This wall separates a front wheel arch from the bay beside it, on either side of a robot vehicle. One part should serve both sides.

From its lower front corner, measure y rearward and z up. It is welded to a floor at z 0, a suspension plate at y 0 and a bulkhead at y 233.5. Frame tubes begin at z 338.5.

A 5 mm carrier plate, 72 mm wide, passes through from y 43.4, its underside at z 30. It is welded there and brings up to 1.8 kN up or down. Above it, a bent 12 mm anti-roll bar is threaded through sideways during assembly. It sweeps y 41.6 to 151.4 and z 53 to 71.

A brake hose passes at y 90, z 132, in an M16 gland. On the right side only, cables pass at y 155, z 132, in a grommet for a 25 mm hole.

Stones and water strike it. The bay may get wet: its floor has drains, and the brake actuator in it is IP65. We need 200 a year.

Welded along its edges, this wall works in its own plane, so thin sheet is enough. I choose 1.5 mm S235, laser-cut flat, 233.5 x 338.5 mm. Over the carrier's 72 mm weld, 1.8 kN makes 1800 / (72 x 1.5) = 17 MPa.

One window serves both the carrier and the bar. It runs from y 35.6 to 157.4 and from z 30 to 77. The carrier rests on its lower edge, where it is easy to place and weld. The bar passes with 6 mm to spare at each end. The corners have a 3 mm radius.

The carrier's load also bends the 30 mm strip under the window, which is 121.8 mm long. Taken as freely supported at its ends, with 1.8 kN spread over the carrier's 72 mm (25 N/mm), it bears 1800 x 78 / 121.8 = 1153 N at its front end. The largest moment is 1153 x 7.8 + 1153² / (2 x 25) = 35600 N mm, which makes 35600 / (1.5 x 30² / 6) = 158 MPa. S235 yields at 235 MPa, so 1.5 mm bears the full load without yielding, but this strip is the part's most loaded place, not the weld.

The load also reverses as the vehicle rolls, which by this sum swings the stress by 2 x 158 = 316 MPa. Where a weld ends on a sheet's edge, two million swings of only 40 to 70 MPa can start a crack. The floor's weld and the strip's held ends lower the stress, but I have not worked out by how much. So the strip's life is still open: before the series, one welded frame must be loaded up and down as often as the vehicle will roll in its life.

The gland takes a 16.2 mm hole, whose edge stays 47 mm above the window. The grommet's hole is 25 mm.

The plate is flat, so the same one fits the other side. The price is that the left wall also has the grommet's hole, which stays open there. The window stays open round the bar on both sides, so spray and small stones can reach the bay.

CAD program (build123d, mm):

```python
"""Wheel wall, drawn flat: x runs rearward, y up, and the thickness along z.

The lower front corner lies at x 60, y 168, so places here are 60 and 168 more than the brief's y and z."""

from math import acos, asin, atan2, cos, degrees, dist, radians, sin, sqrt
from build123d import *

TUBE = 25
SKIN_T = 1.5
WALL_T = 1.5
PLATE_T = 5
BELLY_Z, FRAME_TOP = 165, 531.5
FLOOR_TOP = BELLY_Z + SKIN_T + WALL_T
UNDER_TOP = FRAME_TOP - TUBE
FRONT_POST_Y = 307.5
BULKHEAD_Y = FRONT_POST_Y - TUBE / 2 - WALL_T  # front face of the front bulkhead
PLATE_Y = 55
GLAND_HOLE = 16.2
GROMMET_HOLE = 25
KINGPIN_X = 235
LOWER_PIVOT, LOWER_BALL, UPPER_PIVOT, UPPER_BALL = (80, 183), (KINGPIN_X, 133), (95, 326), (KINGPIN_X, 283)
BUMP, DROOP, BUFFER_TRAVEL = 45, 15, 10  # at the wheel, from the unladen stance; the buffers take the last of the bump
PUSHROD_SEAT, FORK_HALF = 96, 22  # along the lower wishbone, and across it
ROCKER_PIVOT = (60, 222)
ROCKER_ARM = 68
ROCKER_PUSH = 44
ROCKER_SPREAD = 22
ROD_END = {8: (12, 9, 24, 15.88, 42, 25), 10: (14, 10.5, 28, 19.05, 48, 29)}  # ball width, eye width, eye, ball, reach, thread
ROLL_BAR_D = 12
ROLL_BAR_HALF = 163
ROLL_BAR_ARM = 110
ROLL_BAR_Z = 221
ROLL_BUSH = (20, 32, 18)
DROP_LINK_L = 62
WASHER = {8: (8.4, 16, 1.6), 10: (10.5, 20, 2), 12: (13, 24, 2.5)}


def polar(r, angle, centre=(0, 0)):
    return centre[0] + r * cos(radians(angle)), centre[1] + r * sin(radians(angle))


def heading(a, b):
    return degrees(atan2(b[1] - a[1], b[0] - a[0]))


def meet(a, ra, b, rb, side):
    """Where the circles about a and b cross, left (1) or right (-1) of the line from a to b."""
    d = dist(a, b)
    return polar(ra, heading(a, b) + side * degrees(acos((ra * ra + d * d - rb * rb) / (2 * ra * d))), a)


LOWER_L, UPPER_L = dist(LOWER_PIVOT, LOWER_BALL), dist(UPPER_PIVOT, UPPER_BALL)
PUSHROD_L = dist(polar(PUSHROD_SEAT, heading(LOWER_PIVOT, LOWER_BALL), LOWER_PIVOT), polar(ROCKER_ARM, ROCKER_PUSH, ROCKER_PIVOT))


def linkage(lift):
    """With the wheel lifted so far: the slopes of both wishbones, the pushrod's ends and the shock's eye."""
    lower = degrees(asin((LOWER_BALL[1] + lift - LOWER_PIVOT[1]) / LOWER_L))
    top = meet(UPPER_PIVOT, UPPER_L, polar(LOWER_L, lower, LOWER_PIVOT), dist(LOWER_BALL, UPPER_BALL), 1)
    foot = polar(PUSHROD_SEAT, lower, LOWER_PIVOT)
    head = meet(ROCKER_PIVOT, ROCKER_ARM, foot, PUSHROD_L, 1)
    eye = polar(ROCKER_ARM, heading(ROCKER_PIVOT, head) + ROCKER_SPREAD, ROCKER_PIVOT)
    return dict(lower=lower, upper=heading(UPPER_PIVOT, top), foot=foot, head=head, eye=eye)


RIDE, BUFFERED, BUMPED, DROOPED = (linkage(lift) for lift in (0, BUMP - BUFFER_TRAVEL, BUMP, -DROOP))
DROP_LINK_FOOT = Vector(RIDE["foot"][0], FORK_HALF + WASHER[8][2] + ROD_END[8][0] / 2, RIDE["foot"][1])
DROP_LINK_HEAD = Vector(ROLL_BAR_HALF, DROP_LINK_FOOT.Y, DROP_LINK_FOOT.Z + sqrt(DROP_LINK_L**2 - (DROP_LINK_FOOT.X - ROLL_BAR_HALF) ** 2))
ROLL_BAR_SLOPE = degrees(asin((ROLL_BAR_Z - DROP_LINK_HEAD.Z) / ROLL_BAR_ARM))
ROLL_BAR_Y, ROLL_BAR_SEAT = DROP_LINK_HEAD.Y + polar(ROLL_BAR_ARM, ROLL_BAR_SLOPE)[0], ROLL_BAR_Z - ROLL_BUSH[2]


def outline(points, radius=0, mode=Mode.ADD):
    """A polygon in the sketch that is being drawn, its corners rounded."""
    face = Face(Wire.make_polygon(points))
    face = face if face.normal_at().Z > 0 else Face(Wire.make_polygon(points[::-1]))
    add(face.fillet_2d(radius, face.vertices()) if radius else face, mode=mode)


def holes(points, diameter):
    with Locations(*points):
        Circle(diameter / 2, mode=Mode.SUBTRACT)


WHEEL_WALL_GROMMET, HOSE_GLAND = (215, 300), (150, 300)  # y, z; only the right wall takes a grommet, for the service brake's leads
ROLL_BAR_WAY_IN = Vector(0, 66, 12)

with BuildPart() as wall:
    with BuildSketch():
        outline([(PLATE_Y + PLATE_T, FLOOR_TOP), (BULKHEAD_Y, FLOOR_TOP), (BULKHEAD_Y, UNDER_TOP), (PLATE_Y + PLATE_T, UNDER_TOP)])
        holes([WHEEL_WALL_GROMMET], GROMMET_HOLE)
        holes([HOSE_GLAND], GLAND_HOLE)
        front, rear = DROP_LINK_HEAD.Y + ROLL_BAR_WAY_IN.Y, ROLL_BAR_Y + ROLL_BAR_WAY_IN.Y + ROLL_BAR_D
        low, high = ROLL_BAR_SEAT - PLATE_T, ROLL_BAR_Z + ROLL_BAR_WAY_IN.Z + ROLL_BAR_D
        outline([(front, low), (rear, low), (rear, high), (front, high)], 3, Mode.SUBTRACT)
    extrude(amount=WALL_T)

result = wall.part
```
